- This is the foot of an upright 1.7 GHz horn antenna on a satellite's deck.
- Datum: the horn's axis, where it meets the deck.
- Above: an aluminium barrel, 352 mm outside diameter and 1.21 mm wall, to be welded on. Inside it stands a radio feed, whose 11.8 mm connector points down through the foot on the axis.
- Below: a honeycomb deck with a 16 mm cable hole on the axis. It takes M5 inserts anywhere else, each good for 0.8 kN of pull.
- The horn flares to 616 mm diameter higher up, so a key has to come in beside the barrel.
- Load: 6 kg in all, centred 235 mm above the deck, at 15 g sideways.
- Vacuum, with wide temperature swings.
- Quantity: one a year.

A flat disc does this job: 392 mm across, cut from 6.35 mm 6061-T6, which welds to the barrel.

Four M5 screws sit at radius 188 mm. That is 12 mm outside the barrel, so their 8.5 mm heads and the key pass it. The rim goes on 8 mm beyond them.

At 15 g the horn tips with 6 × 147 × 0.235 = 207 N m. The worst direction is straight from one screw to the opposite one, 376 mm away. One screw then pulls about 550 N, and an insert holds 800.

That pull, 12 mm from the barrel, bends a 40 mm width of rim at only 25 MPa. Strength would allow thinner plate; the thickness is there to keep the disc flat while a thin barrel is welded to it.

A 12 mm hole in the middle lets the connector through.

The model, in FreeCAD:

```python
"""L horn base."""

import math
import FreeCAD as App
import Part
from FreeCAD import Vector

CLEAR = {3: 3.4, 4: 4.5, 5: 5.5, 6: 6.6}
L_HORN_THROAT = 180
HORN_BASE = 6.35
HORN_BOLTS = 8
HORN_FOOT = 16
CENTRE = [(0, 0)]


def polar(radius, angle):
    return radius * math.cos(math.radians(angle)), radius * math.sin(math.radians(angle))


def bolt_circle(radius, count, start=0):
    return [polar(radius, start + 360 * k / count) for k in range(count)]


def plate_disc(d, thickness, holes=()):
    part = Part.makeCylinder(d / 2, thickness)
    for size, spots in holes:
        for x, y in spots:
            part = part.cut(Part.makeCylinder(size / 2, thickness + 2, Vector(x, y, -1)))
    return part


result = plate_disc(
    2 * (L_HORN_THROAT + HORN_FOOT),
    HORN_BASE,
    [(CLEAR[5], bolt_circle(L_HORN_THROAT + HORN_BOLTS, 4, 45)), (12, CENTRE)],
)
Part.show(result)
```
